The terminal box of a motor needs a lid that keeps out dust and hose jets to IP55 and that an installer can remove with hand tools. Taking the top of the box's rim as datum, the rim is 87 mm square, its corners rounded to 2.5 mm, with four M4 threads on a 76 mm square, and an eight-sided rubber ring inside those threads, 87 mm across outside, 80 mm inside and 2 mm thick, its corners cut 16.5 mm outside and 14 mm inside, must be squeezed to 1.6 mm. Live studs at up to 380 V end 1 mm below the rim around the middle, with the supply wires on them, there are 23 mm of room above the rim, and the yearly number is 30,000.

Sealing depends on the rubber's squeeze, and that shouldn't depend on how hard someone turns a screw. The lid therefore has a metal stop at each corner, 1.6 mm high, that lands on the rim and leaves the 2 mm ring squeezed by a fifth. The screws pass through these stops, outside the ring, so their holes need no seal.

A flat lid would lie only 2.6 mm above the live studs. The middle is raised as a hollow panel, which makes that 9.1 mm and gives the supply wires room. The panel is eight-sided because its cut corners leave space for the screw heads.

It is die-cast in A380: stops, recess and panel come from one die, and the screw holes are cast in with draft. The plate is 3 mm thick and the panel about 2.5 mm, so the walls cool evenly. Once the screws are tight, a low skirt reaches 0.4 mm down over the rim and covers the joint. The lid is tumbled and painted.

The model, in FreeCAD:

```python
"""Lid, with z up from the underside of its plate, 1.6 mm above the top of the box's rim."""

import math

import FreeCAD as App
import Part
from FreeCAD import Vector

RIM_W = 87
RIM_CORNER = 2.5
GASKET_GAP = 1.6
LID_GASKET = (RIM_W, 16.5, 2)
LID_W = 90
LID_T = 3
SKIRT_H = 2
LID_SCREWS = 76
PANEL_FOOT, PANEL_TOP, PANEL_H = (79, 11.5), (70, 10), 6  # width and corner
CLEAR = {3: 3.4, 4: 4.5, 5: 5.5}


def square(pitch):
    return [(x * pitch / 2, y * pitch / 2) for x in (-1, 1) for y in (-1, 1)]


def outline(points, z, radius=0):
    """Closed wire through the points at height z, with its corners rounded."""
    corners = [Vector(x, y, z) for x, y in points]
    if not radius:
        return Part.makePolygon(corners + corners[:1])
    arcs = []
    for i, p in enumerate(corners):
        u = (corners[i - 1] - p).normalize()
        v = (corners[(i + 1) % len(corners)] - p).normalize()
        half = u.getAngle(v) / 2
        reach = radius / math.tan(half)
        middle = p + (u + v).normalize() * (radius / math.sin(half) - radius)
        arcs.append((p + u * reach, middle, p + v * reach))
    edges = []
    for i, arc in enumerate(arcs):
        edges.append(Part.LineSegment(arcs[i - 1][2], arc[0]).toShape())
        edges.append(Part.Arc(*arc).toShape())
    return Part.Wire(edges)


def rounded_square(width, radius, z):
    h = width / 2
    return outline([(h, -h), (h, h), (-h, h), (-h, -h)], z, radius)


def octagon(width, corner, z, radius=0):
    h = width / 2
    c = h - corner
    points = [(h, -c), (h, c), (c, h), (-c, h), (-h, c), (-h, -c), (-c, -h), (c, -h)]
    return outline(points, z, radius)


def loft(bottom, top):
    return Part.makeLoft([bottom, top], True, True)


def fillet_top(shape, radius):
    top = max(e.CenterOfMass.z for e in shape.Edges)
    return shape.makeFillet(radius, [e for e in shape.Edges if e.CenterOfMass.z > top - 0.01])


wall = 2.5

draft = (SKIRT_H + LID_T) * math.tan(math.radians(2))
skirt = loft(
    rounded_square(LID_W + 0.4, 3.5, -SKIRT_H),
    rounded_square(LID_W + 0.4 - 2 * draft, 3.5 - draft, LID_T),
)
panel = loft(octagon(*PANEL_FOOT, LID_T), octagon(*PANEL_TOP, LID_T + PANEL_H))
lid = fillet_top(skirt, 1).fuse(fillet_top(panel, 1)).removeSplitter()

cavity = loft(
    octagon(PANEL_FOOT[0] - wall, PANEL_FOOT[1], 0),
    octagon(PANEL_TOP[0] - wall, PANEL_TOP[1], LID_T + PANEL_H - wall),
)
cavity = fillet_top(cavity, 1)

# the gasket's recess leaves a stop at each corner
width, corner, radius = RIM_W + 0.4, LID_GASKET[1], LID_GASKET[2]
draft = GASKET_GAP * math.tan(math.radians(3))
recess = loft(
    octagon(
        width + 2 * draft,
        corner + (2 - math.sqrt(2)) * draft,
        -GASKET_GAP,
        radius + draft,
    ),
    octagon(width, corner, 0, radius),
)

draft = (SKIRT_H - GASKET_GAP) * math.tan(math.radians(3))
rim = loft(
    rounded_square(RIM_W + 0.7 + 2 * draft, RIM_CORNER + draft, -SKIRT_H),
    rounded_square(RIM_W + 0.7, RIM_CORNER, -GASKET_GAP),
)

screws = [
    Part.makeCone(CLEAR[4] / 2 + 0.15, CLEAR[4] / 2, LID_T + GASKET_GAP, Vector(x, y, -GASKET_GAP))
    for x, y in square(LID_SCREWS)
]

result = lid.cut([cavity, recess, rim] + screws).removeSplitter()
Part.show(result)
```
